One bowl feeder of an assembly machine stands on this piece, which rests on nuts on four upright M12 rods at (±148, ±150) mm. That pattern's centre is the datum, x to the right, y to the rear.

The feeder weighs up to 37 kg full and shakes at 100 Hz on four rubber mounts. Their M8 screws come from below at (1.8, -103.4), (123.4, -18.2), (38.2, 103.4) and (-83.4, 18.2). An upright M12 rod that steadies a feed tube is held at (-129, 10). The tube's lower support stands at (-142, -118), with two M5 screws from below, 8 mm either side in x. The neighbouring feeder's stand begins at x = -278. In view, indoors, wiped with oil. We build 20 a year.

Everything here bolts to one level face, so a flat plate is enough: S235, 332 x 336 mm, 12.7 mm thick, laser-cut and drilled. That leaves 18 mm outside the rod centres and stops 112 mm short of the next stand.

Treated as a beam between the rods, 363 N at mid-span gives 363 x 296/4 = 27 N·m, or about 3 MPa. Strength isn't the issue. The thickness gives mass under a shaking feeder and a bit over seven turns of M12 for the tube's rod, which screws straight in.

The stand rods pass through 13.5 mm holes, so nuts above and below can level the plate. The mounts get 9 mm holes and the tube support 5.5 mm ones, which leaves a little room to align them. Corners are rounded to 4 mm, and the plate is polished and chromed because it is seen and wiped.

CAD program (CadQuery, mm):

```python
"""Right stand plate."""

import cadquery as cq

PLATE_13 = 12.7
CLEARANCE = {5: 5.5, 8: 9, 12: 13.5}

TRACK_X = 80
BOWL_X = 242
BOWL_Y = 820
STAND_X = 222
STAND = (332, 336)
STAND_RODS = [(x, y) for x in (-148, 148) for y in (-150, 150)]
DRIVE_TURN = 215
ISOLATOR_R = 105
ROD_D = 12
ROD_OFFSET = 13
ROD_Y = 830
REST_Y = 702
REST_SCREWS = [(-8, 0), (8, 0)]

result = (
    cq.Workplane("XY")
    .box(*STAND, PLATE_13, centered=(True, True, False))
    .edges("|Z")
    .fillet(4)
    # rods
    .faces(">Z")
    .workplane(origin=(0, 0, 0))
    .pushPoints(STAND_RODS)
    .hole(CLEARANCE[12])
    # drive
    .faces(">Z")
    .workplane(origin=(BOWL_X - STAND_X, 0, 0))
    .polarArray(ISOLATOR_R, 45 + DRIVE_TURN, 360, 4)
    .hole(CLEARANCE[8])
    # rod
    .faces(">Z")
    .workplane(origin=(TRACK_X + ROD_OFFSET - STAND_X, ROD_Y - BOWL_Y, 0))
    .hole(ROD_D)
    # rest
    .faces(">Z")
    .workplane(origin=(TRACK_X - STAND_X, REST_Y - BOWL_Y, 0))
    .pushPoints(REST_SCREWS)
    .hole(CLEARANCE[5])
)
```
